- Sits on each end of a motor's stator core and guides the coils round its twelve teeth. The same part should serve both ends; 8,000 a year.
- Datum: core end face and axis, one tooth at 0°.
- Core: teeth 6.6 mm wide, slots from 25.8 to 36 mm out, 49 mm bore, three 2.5 mm holes at 38 mm radius at 0°, 90° and 180°.
- Slot liners, 0.5 mm thick, stand 1.2 mm out of the core.
- Coils: 0.75 mm wire, between 26.9 and 35.4 mm out, rising to 6.8 mm.
- Rotor: 48 mm diameter, turning inside. Housing bore: 80 mm.
- At the rear end, two 1 × 1 × 10 mm square pins per coil take the wire ends, 3.5 mm apart and 36.95 mm out. A 1.6 mm circuit board rests 9.5 mm above the core, and must fit only one way.
- Winding up to 150 °C, where its thermistors trip; wire ends are dip-soldered.

Heat decides the material: PPS with 40% glass stands 150 °C for years and the solder bath for seconds. Injection moulding gives all twelve stations at once.

A 1.2 mm base ends level with the liners. On each tooth a crown with 1 mm radii lets the wire turn without a sharp bend. Above the base it is 7.6 mm wide, so that it covers the square ends of the 0.5 mm liners on both sides. A crown only as wide as the tooth, 6.6 mm, leaves them bare, and the wire makes 48° of each 90° bend over their edge, which can hurt its enamel. The liners must be in the core before this part goes on. A fence on the inside keeps the coil off the rotor. It is 9.5 mm high, so the twelve fences also carry the board, and a tab on one of them sets the board's angle.

Outside each coil stands a 7 mm post with two round holes of 1.35 mm. A 1 mm square pin measures 1.41 mm over its corners, so only these bite and the post does not split. Pinned 4.8 mm deep, it ends 1.1 mm above the board for soldering. Three tapered pegs enter the core's holes. Their pattern is symmetrical about 90°, so the part also fits the other end turned over.

The model, in build123d:

```python
"""Coil former."""

import math
from functools import cache
from build123d import *

TEETH = 12
STATOR_BORE_D = 49
TOOTH_W, TOOTH_FROM, TOOTH_TO, SLOT_MOUTH, SLOT_R = 6.6, 25.8, 36, 2.4, 0.4
HALF_PITCH = 180 / TEETH
PIN_HOLE_D, PIN_PCD, PIN_ANGLES = 2.5, 76, (0, 90, 180)  # stacking holes, uneven, so that the formers go on one way
LINER_T = 0.5
FORMER_D, FORMER_T, CROWN_H = 78.8, 1.2, 1
CROWN_W = TOOTH_W + 2 * LINER_T  # it covers the liners' ends
FENCE_T, FENCE_W, FENCE_H = 1.1, 9.6, 9.5  # the board lies on the fences
TAB_W, TAB_H, TAB_ANGLE = 2.4, 2, 270  # on one fence, so that the board goes on one way
POST_T, POST_W, POST_H = 2.9, 6.4, 7
PEG_H = 2.4
TERMINAL_PITCH = 3.5
TERMINAL_DEPTH = 4.8
TERMINAL_SEAT_D = 1.35
COIL_PLAY = 0.1
STANDING = (Align.CENTER, Align.CENTER, Align.MIN)
HANGING = (Align.CENTER, Align.CENTER, Align.MAX)


def polar(r, angle):
    return r * math.cos(math.radians(angle)), r * math.sin(math.radians(angle))


def turned(point, angle):
    """A point (x, y, ...) turned about the origin."""
    c, s = polar(1, angle)
    return (point[0] * c - point[1] * s, point[0] * s + point[1] * c, *point[2:])


def slope(angle):
    return math.tan(math.radians(angle))


def mirrored(half, axis):
    """The corners of a half, followed by their images with x (axis 0) or y (axis 1) turned round."""
    return half + [tuple(-v if k == axis else v for k, v in enumerate(p)) for p in reversed(half)]


def outline(points, plane=Plane.XY):
    """A face through corners (x, y), or (x, y, radius) where the corner is rounded."""
    with BuildSketch(plane) as sketch:
        with BuildLine():
            Polyline([p[:2] for p in points], close=True)
        make_face()
        for x, y, radius in (p for p in points if len(p) == 3):
            fillet(sketch.vertices().sort_by_distance((x, y, 0))[0], radius)
    return sketch.sketch


COIL_TO = TOOTH_TO - LINER_T - COIL_PLAY
FENCE_FROM, POST_R = TOOTH_FROM - FENCE_T, COIL_TO + COIL_PLAY + POST_T / 2
ON_POST = [(POST_R, side * TERMINAL_PITCH / 2) for side in (-1, 1)]  # a coil's start and finish
TERMINALS = [turned(at, 360 * k / TEETH) for k in range(TEETH) for at in ON_POST]


def beside_slot(x, gap):
    """How far across a tooth, at x along it, one may go and leave this gap in the middle of the slot."""
    return x * slope(HALF_PITCH) - gap / 2 / math.cos(math.radians(HALF_PITCH))


def slot_wall(lip, radius):
    """Corners of a slot that lies along +x, from under one tooth tip round to the other."""
    half = [turned(p, -HALF_PITCH) for p in ((TOOTH_FROM, TOOTH_W / 2 + lip), (TOOTH_FROM, TOOTH_W / 2, radius), (TOOTH_TO, TOOTH_W / 2, radius))]
    both = mirrored(half, 1)
    return both[:3] + [(TOOTH_TO / math.cos(math.radians(HALF_PITCH)), 0, radius)] + both[3:]


def slot_outline():
    """The slot with its mouth, open into the bore."""
    inside = STATOR_BORE_D / 2 - 1.5
    return [(inside, -SLOT_MOUTH / 2), *slot_wall(beside_slot(TOOTH_FROM, SLOT_MOUTH) - TOOTH_W / 2, SLOT_R), (inside, SLOT_MOUTH / 2)]


@cache
def make_coil_former():
    slot = outline(slot_outline())
    with BuildPart() as part:
        with BuildSketch():
            Circle(FORMER_D / 2)
            RegularPolygon(FENCE_FROM, TEETH, major_radius=False, rotation=HALF_PITCH, mode=Mode.SUBTRACT)
        extrude(amount=FORMER_T)
        # On each tooth a rounded crown for the wire, a fence inside and a post outside
        crown = outline([(-CROWN_W / 2, 0), (CROWN_W / 2, 0), (CROWN_W / 2, FORMER_T + CROWN_H, CROWN_H), (-CROWN_W / 2, FORMER_T + CROWN_H, CROWN_H)], Plane.YZ.offset(TOOTH_FROM - 0.5))
        with PolarLocations(0, TEETH):
            add(extrude(crown, amount=COIL_TO - TOOTH_FROM + 1, dir=(1, 0, 0), mode=Mode.PRIVATE))
        # The slots go through the base only, and leave the crowns standing over the liners
        with BuildSketch(), PolarLocations(0, TEETH, HALF_PITCH):
            add(slot)
        extrude(amount=FORMER_T, dir=(0, 0, 1), mode=Mode.SUBTRACT)
        with BuildSketch(Plane.XY.offset(FORMER_T)), PolarLocations(TOOTH_FROM - FENCE_T / 2, TEETH):
            Rectangle(FENCE_T, FENCE_W)
        extrude(amount=FENCE_H - FORMER_T, taper=0.7)
        with PolarLocations(TOOTH_FROM - FENCE_T / 2, 1, TAB_ANGLE), Locations((0, 0, FENCE_H)):
            Box(FENCE_T - 0.25, TAB_W, TAB_H, align=STANDING)
        with BuildSketch(Plane.XY.offset(FORMER_T)), PolarLocations(POST_R, TEETH):
            Rectangle(POST_T, POST_W)
        extrude(amount=POST_H - FORMER_T, taper=0.7)
        with Locations(*[(*at, POST_H) for at in TERMINALS]):
            Cylinder(TERMINAL_SEAT_D / 2, TERMINAL_DEPTH, align=HANGING, mode=Mode.SUBTRACT)
        # Pegs into the stacking holes
        with Locations(*[polar(PIN_PCD / 2, a) for a in PIN_ANGLES]):
            Cone(PIN_HOLE_D / 2 - 0.2, PIN_HOLE_D / 2 - 0.05, PEG_H, align=HANGING)
    return part.part


result = make_coil_former()
```
